This is the body of a centrifuge rotor for 24 microtubes of 1.5 or 2 ml, run at 16,000 rpm. Heights are from the underside of the drive head below it.

Tubes need 11 mm holes, 36.5 mm deep, at 45 degrees, with their mouths centred at radius 57, height 50. Caps are 13 mm wide, and their hinges point inward, where a finger must reach.

A steel sleeve, 68.1 mm in diameter, carries the body between heights 26 and 34. Sleeve and hub clamp it there from both sides out to radius 38.

The lid has two round skirts, at radius 41.5 and 65.5. Each needs an O-ring of 2.5 mm cord outside it, at heights 37.8 and 60, squeezed by 20%.

Each gram at a tube's tip, at radius 84, pulls with 236 N. The guard holds 8 kJ, so keep weight at the rim low. Tubes leak, and the rotor is autoclaved at 121 °C. Plan for 3,000 a year.

Strength for its weight decides the material. The rim, at 89 mm radius, runs at 0.089 × 1,676 = 149 m/s, where a free aluminium ring carries 2,800 × 149² = 62 MPa. Holes and bore raise that, so I use 7075-T6. The body is turned, drilled and anodised, and then balanced.

The outside follows the tubes. Two 45 degree cones leave 3.0 mm of metal above the holes and 2.6 mm below them. A chamfer square to the tubes takes away the heavy lower corner, where metal costs most energy. At the mouths, 14.9 mm pitch leaves 2.9 mm between the holes' 12 mm lead-ins.

Inside the ring of mouths the dish steps down to height 41, which gives room for hinges and a finger.

The 68 mm bore is 0.1 mm smaller than the sleeve, so the body is shrunk on. Its 8 mm web needs no screw holes, which would raise the stress near the bore.

The O-ring grooves end 2 mm outside the lid's skirts, which squeezes the 2.5 mm cord by 20%.

CAD program (CadQuery, mm):

```python
"""Rotor body. It is balanced last, with sleeve, hub and screws in place."""

import cadquery as cq
from math import radians, tan


def slope(angle):
    return tan(radians(angle))


WEB_LOW = 26
WEB_TOP = 34
SEAT_R = 34
PLACES, TUBE_ANGLE, TUBE_HOLE_D, TUBE_HOLE_L, MOUTH, LEAD_IN = 24, 45, 11, 36.5, (57, 50), 0.5  # tube 1.5 and tube 2 holes, for microtubes
RIM_R, RIM_TOP, DISH_FLOOR, TUBE_LAND = 71, 64, 41, 5
ORING, ORING_DEPTH, ORINGS = 2.5, 1.6, [(82, 37.8), (130, 60)]  # bore and height of the inner and the outer one; 50 Shore A, greased


def turned(profile):
    return cq.Workplane("XZ").polyline(profile).close().revolve(360, (0, 0, 0), (0, 1, 0))


def drilled(d, depth):
    """The room that a twist drill leaves, down from z = 0."""
    return turned([(0, 0), (d / 2, 0), (d / 2, -depth), (0, -depth - d / 2 / slope(59))])


ROTOR_R, ROTOR_LOW = 89, 17
ROTOR_OUT = [(RIM_R - 1, RIM_TOP), (RIM_R, RIM_TOP - 1), (RIM_R, 48), (ROTOR_R, 30), (ROTOR_R, 22.5)]
ROTOR_UNDER = [(83.5, ROTOR_LOW), (78.5, ROTOR_LOW), (69.5, WEB_LOW), (SEAT_R, WEB_LOW)]
ORING_GROOVES = [(d / 2 + ORING, z - 1.7, z + 1.7) for d, z in ORINGS]
SEAL_BORES = [r - ORING_DEPTH for r, _, _ in ORING_GROOVES]
LAND = [(MOUTH[0] + s * TUBE_LAND, MOUTH[1] + s * TUBE_LAND) for s in (1, -1)]  # below its inner edge is room for a cap's hinge and a finger
ROTOR_DISH = [(SEAL_BORES[1], RIM_TOP), (SEAL_BORES[1], LAND[0][1]), *LAND, (LAND[1][0], DISH_FLOOR), (SEAL_BORES[0], DISH_FLOOR), (SEAL_BORES[0], WEB_TOP), (SEAT_R, WEB_TOP)]
TUBE_PLACES = [
    cq.Location((0, 0, 0), (0, 0, 1), 360 / PLACES * k) * cq.Location((MOUTH[0], 0, MOUTH[1]), (0, 1, 0), -TUBE_ANGLE)
    for k in range(PLACES)
]

body = turned([*ROTOR_OUT, *ROTOR_UNDER, *ROTOR_DISH[::-1]])
for r, low, high in ORING_GROOVES:
    body = body.cut(turned([(r - ORING, low), (r, low), (r, high), (r - ORING, high)]))

r = TUBE_HOLE_D / 2
hole = drilled(TUBE_HOLE_D, TUBE_HOLE_L).union(
    turned([(0, -LEAD_IN), (r, -LEAD_IN), (r + 2 * LEAD_IN, LEAD_IN), (0, LEAD_IN)])
)
for place in TUBE_PLACES:
    body = body.cut(cq.Workplane(obj=hole.val().moved(place)))

result = body
```
